This part carries the electrics on top of a 3D printer. Places are x right, y back, in mm from its centre.

- It rests on four wooden posts and is screwed to three, at (-7, -139), (124, 63) and (-117, 76).
- M3 fixings. Supply: (-42, -36), (-110, 34). Heat sink: (2, 123), (44, 80). Boards: (90, 38), (31, -20), (56, -2), (76, -22), (135, -21), (81, -74).
- Display rests, 3.5 mm screws: (-94, -83), (-94, -63), (20, -83), (20, -63).
- The supply's corners reach 140 mm from the centre, and the left display rest's front corner, at (-100, -102), 143 mm.
- Three motors stand round it, 157 mm from the centre, up to 10 mm above its underside.
- Load 25 N. The heat sink's foot is at about 55 °C.
- Loose screws must not roll off. It should not conduct.
- 20 a year; the tool may take a day to make.

It has to reach past the supply's corners at 140 mm and the display rest's at 143 mm, and stay inside the motors at 157 mm. A round dish of 302 mm diameter does both, with 6 mm to the motors, and needs no particular outline at each tower. Its floor is flat out to 143.2 mm, which only just takes the rest's corner at 142.8 mm.

A raised rim keeps screws in and stiffens the floor. At 20 a year a mould is out of the question, so a hot HDPE sheet is drawn down over a simple tool with the shape of the tray's inside, made about 2.5% larger because HDPE shrinks by that much, 7 mm across the tray. HDPE insulates and bears 55 °C at this load.

The sheet shrinks onto the tool as it cools, so the 12 mm rim leans out by 8 degrees to let go. The outer corner has a 7 mm radius and the inner one 3.5 mm, because a sheet will not draw into a sharp edge. The wall is 3.5 mm.

After trimming, a jig places the 17 holes: 4 mm for the posts and display rests, 3.4 mm for the M3 fixings.

The model, in OpenSCAD:

```openscad
/* Tray. */

$fn = 96;

TOWER_ANGLES = [120, 240, 0];  // A front left, B front right, C rear
TRAY_D = 302;
TRAY_H = 12;
TRAY_T = 3.5;
TRAY_R = 7;
TRAY_DRAFT = 8;
POST_RADIUS = 138;
TRAY_SCREW = [-7, -1];
SUPPLY_AT = [-21, -52];
SUPPLY_TURN = 44;
SUPPLY_HOLES = [[6, 6], [144, 6], [30, 80], [144, 70]];  // ATX: four 6-32 holes in the face of the inlet
LUG_T = 8;
LUG_SCREW_Y = 20;
SINK_AT = [120, 80];
SINK_SCREWS = [18, 30];
PANEL_AT = [-98, -102];
PANEL_RESTS = [4, 118];
REST_SCREWS = [19, 39];
MEGA_AT = [105, -33];
STACK_HOLES = [[14, 2.5], [96.5, 2.5]];
MEGA_HOLES = [[66, 7.6], [66, 35.6]];
SHIELD_HOLES = [[22, 76], [98, 76]];
SIDES = [-1, 1];
DISH_FN = 360;
ARC_STEPS = 24;
eps = 0.1;

module supply() {
    translate(SUPPLY_AT) rotate(SUPPLY_TURN) children();
}

module on_tray(points, d) {
    for (p = points)
        translate([p[0], p[1], -eps])
            cylinder(d = d, h = TRAY_T + 2 * eps);
}

module tray_holes() {
    for (angle = TOWER_ANGLES)
        rotate(angle) translate([0, -POST_RADIUS])
            on_tray([TRAY_SCREW], 4);

    for (x = PANEL_RESTS)
        translate([PANEL_AT[0] + x, PANEL_AT[1]])
            on_tray([for (y = REST_SCREWS) [0, y]], 4);

    supply() {
        for (i = [0, 1])
            translate([-LUG_T / 2, SUPPLY_HOLES[i][0]]) rotate(180 * i)
                on_tray([[0, LUG_SCREW_Y]], 3.4);

        translate(SINK_AT)
            on_tray([for (s = SIDES) [SINK_SCREWS[0], s * SINK_SCREWS[1]]], 3.4);
    }

    rotate(SUPPLY_TURN) translate(MEGA_AT) rotate(180)
        on_tray(concat(STACK_HOLES, MEGA_HOLES, SHIELD_HOLES), 3.4);
}

// The tray's outside, or with an inset the room in it.
module dish(inset, height) {
    slope = tan(TRAY_DRAFT);
    rim = TRAY_D / 2 - inset / cos(TRAY_DRAFT);
    r = TRAY_R - inset;
    arc_x = rim + (TRAY_R - TRAY_H) * slope - r / cos(TRAY_DRAFT);
    rotate_extrude($fn = DISH_FN)
        polygon(concat(
            [[0, inset]],
            [for (i = [0 : ARC_STEPS])
                let (a = -90 + i * (90 - TRAY_DRAFT) / ARC_STEPS)
                [arc_x + r * cos(a), TRAY_R + r * sin(a)]],
            [[rim + (height - TRAY_H) * slope, height], [0, height]]
        ));
}

difference() {
    dish(0, TRAY_H);
    dish(TRAY_T, TRAY_H + 1);
    tray_holes();
}
```
